Water must not follow the battery leads into a spraying drone's rear body. The battery socket has a flat foot, 78 x 22 mm, which is screwed down on two 9 mm posts and comes to rest 2 mm above the body's aluminium top plate. Design the seal for that gap. From the socket's centre, the posts stand 32 mm to either side, each in a 9.6 mm hole in the plate that a collar bonded underneath closes. Four 6 mm leads pass in pairs at 12 mm to either side, each pair through a 14 mm port in the plate. The socket is plugged and unplugged several times an hour, and wash-down water and dust lie around it. The posts' threads can take a few hundred newtons. Production is 60 a year.

The gap is set by the posts, so the seal should be soft and thicker than 2 mm, and the plugging force should go into the posts. Closed-cell foam 3 mm thick is squeezed by a third. With foam that pushes back at about 45 kPa, the 1,300 mm² of face needs only some 60 N, little for the two screws.

The outline is 80 x 22 mm with 4 mm corners, covering the socket's foot. Holes of 9.4 mm go round the posts, so they pass without dragging the foam. Two 14 mm holes match the ports, which leaves a band 4 mm wide between each port and the long edges.

All of it is one flat outline, so it is cut from sheet by laser. No die is needed at this volume.

CAD program (CadQuery, mm):

```python
"""Socket gasket."""

import cadquery as cq

SEAL_T = 3
SOCKET_SCREW = 32
SOCKET_LEAD = 12
SOCKET_PORT = 14

result = (
    cq.Workplane("XY")
    .box(80, 22, SEAL_T, centered=(True, True, False))  # closed-cell foam, squeezed to 2 between the top plate and the socket
    .edges("|Z")
    .fillet(4)
    .faces(">Z")
    .workplane(origin=(0, 0, 0))
    .pushPoints([(s * SOCKET_SCREW, 0) for s in (-1, 1)])
    .hole(9.4)
    .faces(">Z")
    .workplane(origin=(0, 0, 0))
    .pushPoints([(s * SOCKET_LEAD, 0) for s in (-1, 1)])
    .hole(SOCKET_PORT)
)
```
